A rider's restraint swings open through 90° on a hinge shaft. This part sits on the shaft's end, and a sprung bolt drops into it to hold the restraint shut.

- The shaft ends in a 35 mm square, 12.2 mm long; a 54 mm washer clamps the part there.
- The bolt moves radially, at right angles to a flat of the square when the restraint is shut. It is 16 mm thick and 25 mm wide, and its tip is at radius 94 mm when home. It lifts 8 mm. Below radius 104 mm only the half on one side of its centre line is left, as a nose: the flank that holds lies 0.1 mm from that line, and the back is bevelled at 45°.
- It must lock when shut and at 15° open, with steps of at most 8° between. Further open, it must be held back.
- Closing must push the bolt aside; opening must not.
- Torque: 700 N m on every swing, 1,200 N m at worst, on this lock alone.
- A bearing's flange lies 8.5 mm behind the shaft's shoulder, out to radius 75 mm. The bearing's boss, 70 mm across, ends 0.5 mm behind the shoulder.
- The same part goes on from the left on one seat and from the right on the other; both open the same way.
- 50 a year.

At 1,200 N m one tooth bears about 1,200 / 0.097 = 12.4 kN, so few, large teeth are right. I use three gaps at 7.5°, each 8.3 mm deep with a root radius of 2.5 mm. With the rim 25 mm wide like the bolt, the tooth sees 12.4 kN × 2.9 mm on 25 × 6.4 mm, about 210 MPa. It is 42CrMo4, hardened after milling.

Each gap has a radial flank, which gives the bolt no push outward, and a ramp at about 44° that lifts it on closing. The rim's radius is 100 mm, so the bolt engages by 6 mm and lifts 2 mm clear. Past the last gap the plain rim holds it back.

The hub is only 12.7 mm thick, to suit the square. The rim stands 6.15 mm proud on both faces, so the part can be put on from either side, and it still clears the bearing's flange by 2.35 mm. The teeth are milled in one holding and the square is broached.

CAD program (build123d, mm):

```python
"""Lock sector. Each gap has a radial flank that stops the restraint from opening, and a ramp on which the bolt rides while it closes."""

import math
from build123d import *

WAYS = {"+X": (1, 0, 0), "-X": (-1, 0, 0), "+Y": (0, 1, 0), "-Y": (0, -1, 0), "+Z": (0, 0, 1), "-Z": (0, 0, -1)}


def sin(angle):
    return math.sin(math.radians(angle))


def cos(angle):
    return math.cos(math.radians(angle))


def polar(radius, angle, centre=(0, 0)):
    return centre[0] + radius * cos(angle), centre[1] + radius * sin(angle)


def spot(side, level, u=0, v=0):
    """The plane at a level that looks toward a side; u and v are the other two coordinates, in their order."""
    origin = {"X": (level, u, v), "Y": (u, level, v), "Z": (u, v, level)}[side[1]]
    return Plane(origin, (0, 1, 0) if side[1] == "X" else (1, 0, 0), WAYS[side])


HINGE_SQUARE = 35
LOCK_PLATE = 12.7
LOCK_HUB_R = 40
SQUARE_PLAY = 0.16
RATCHET_TIP, RATCHET_STEP, RATCHET_LAND, RATCHET_RIM = 100, 7.5, 1.2, (-8, 99)
RATCHET_TEETH = [90 - k * RATCHET_STEP for k in range(3)]
RATCHET_ROOT, RAMP_TOP = (88, 0, 2.5), polar(RATCHET_TIP, RATCHET_STEP - RATCHET_LAND)  # the rounded corner between a gap's flank and ramp, and the ramp's other end
RATCHET_WIDE, RATCHET_WAIST, HUB_RECESS, HUB_FILLET = 25, 10, 110, 2.3
RATCHET_PROUD = (RATCHET_WIDE - LOCK_PLATE) / 2
HUB_FACES = [spot("+Z", LOCK_PLATE), spot("-Z", 0)]


def outline(corners):
    """The lines and arcs round a list of corners, each as (start, end, a point between or None)."""
    turns = []
    for k, corner in enumerate(corners):
        here, size = Vector(corner[:2]), corner[2] if len(corner) > 2 else 0
        back, ahead = ((Vector(corners[i % len(corners)][:2]) - here).normalized() for i in (k - 1, k + 1))
        half = back.get_angle(ahead) / 2
        leg = size * cos(half) / sin(half) if size > 0 else -size
        between = here + (back + ahead).normalized() * (size / sin(half) - size) if size > 0 else None
        turns.append((here + back * leg, here + ahead * leg, between))
    sides = [(a[1], b[0], None) for a, b in zip(turns, turns[1:] + turns[:1])]
    return [s for pair in zip(turns, sides) for s in pair if (s[0] - s[1]).length > 1e-6]


def sketch(segments):
    return Face(Wire([Edge.make_three_point_arc(a, between, b) if between else Edge.make_line(a, b) for a, b, between in segments]))


def polygon(corners):
    return sketch(outline(corners))


def box_corners(us, vs, radius=0):
    return [(us[0], vs[0], radius), (us[1], vs[0], radius), (us[1], vs[1], radius), (us[0], vs[1], radius)]


def oblong(half_u, half_v, radius=0):
    return polygon(box_corners((-half_u, half_u), (-half_v, half_v), radius))


def sector(radii, angles, centre=(0, 0)):
    (a, b), middle = angles, sum(angles) / 2
    inner, outer = ([polar(r, t, centre) for t in (a, b, middle)] for r in radii)
    return sketch([(inner[0], outer[0], None), outer, (outer[1], inner[1], None), (inner[1], inner[0], inner[2])])


def turn(corners, at=Plane.XY, mode=Mode.ADD):
    """Revolves a half section of (radius, height) corners about a plane's normal."""
    return revolve(Plane(at.origin, at.x_dir, -at.y_dir) * polygon(corners), Axis(at.origin, at.z_dir), mode=mode)


def square_hole():
    return oblong((HINGE_SQUARE + SQUARE_PLAY) / 2, (HINGE_SQUARE + SQUARE_PLAY) / 2)


def ratchet_face():
    """The lock sector's outline, without its gaps."""
    with BuildSketch() as blank:
        Circle(LOCK_HUB_R)
        add(sector((LOCK_HUB_R - 2, RATCHET_TIP), RATCHET_RIM))
        fillet([corner for angle in RATCHET_RIM for corner in blank.vertices() if math.dist((corner.X, corner.Y), polar(LOCK_HUB_R, angle)) < 0.01], RATCHET_WAIST)
    return blank.face()


gap = [(RATCHET_TIP + 1, 0), RATCHET_ROOT, RAMP_TOP, polar(RATCHET_TIP + 1, RATCHET_STEP - RATCHET_LAND)]
with BuildPart() as ratchet:
    with BuildSketch(Plane.XY.offset(-RATCHET_PROUD)):
        add(ratchet_face())
        for angle in RATCHET_TEETH:
            add(Rot(0, 0, angle) * polygon(gap), mode=Mode.SUBTRACT)
        add(square_hole(), mode=Mode.SUBTRACT)
    extrude(amount=RATCHET_WIDE)
    for face in HUB_FACES:
        turn([(0, 0), (HUB_RECESS / 2, 0, HUB_FILLET), (HUB_RECESS / 2, RATCHET_PROUD), (0, RATCHET_PROUD)], face, Mode.SUBTRACT)

result = ratchet.part
```
